Four contact tubes stand loosely in an insulating plug inside a metal nose. Fix them there for good, at the pitch an assembly gauge gives them.

Zero is the plug's rear face, and rearwards is positive. The nose's bore is 8.5 mm across and runs to 15.3. It has a groove, 9.5 mm across, from 2 to 3.5. The tubes are 1.32 mm across at 2 mm pitch, in a row on the axis. At 10 each tube has slits that form sprung leaves; these must stay free and clean. The work can stand upright, open end up.

Each tube sees up to 25 N along its axis. The circuits carry 24 V and must stay insulated from each other and from the nose. Room temperature, 500 assemblies a year.

A poured resin fits round tubes wherever the gauge holds them; a solid clamp plate would impose its own hole positions. I use epoxy, which bonds to the metal and insulates, metered in by needle with the nose upright.

The fill is 6 mm deep. Each tube then has π x 1.32 x 6 = 24.9 mm² of bond, so 25 N gives about 1 MPa of shear even if the tube's other supports are ignored. The level stays 4 mm short of the slits, a margin against resin creeping up the tubes.

The resin also fills the nose's groove. That forms a rim 0.5 mm high and 1.5 mm wide, which locks the block in place even if its bond to the bore fails. Between neighbouring tubes 0.68 mm of epoxy remains, and 0.59 mm between the outer tubes and the bore.

The model, in OpenSCAD:

```openscad
// Potting.

$fn = 96;

eps = 0.01;

pitch = 2;
pin_x = [for (k = [0:3]) (k - 1.5) * pitch];
receptacle_d = 1.32;
nose_bore = 8.5;
potting_l = 6;
// groove that keys the potting in the nose
anchor_d = 9.5;
anchor_z = 2;
anchor_w = 1.5;

module boss(d, start, end) {
    translate([0, 0, start])
        cylinder(d = d, h = end - start);
}

module bore(d, start, end) {
    boss(d, start - eps, end + eps);
}

module pin_row() {
    for (x = pin_x)
        translate([x, 0, 0])
            children();
}

module potting() {
    difference() {
        union() {
            boss(nose_bore, 0, potting_l);
            boss(anchor_d, anchor_z, anchor_z + anchor_w);
        }
        pin_row()
            bore(receptacle_d, 0, potting_l);
    }
}

potting();
```
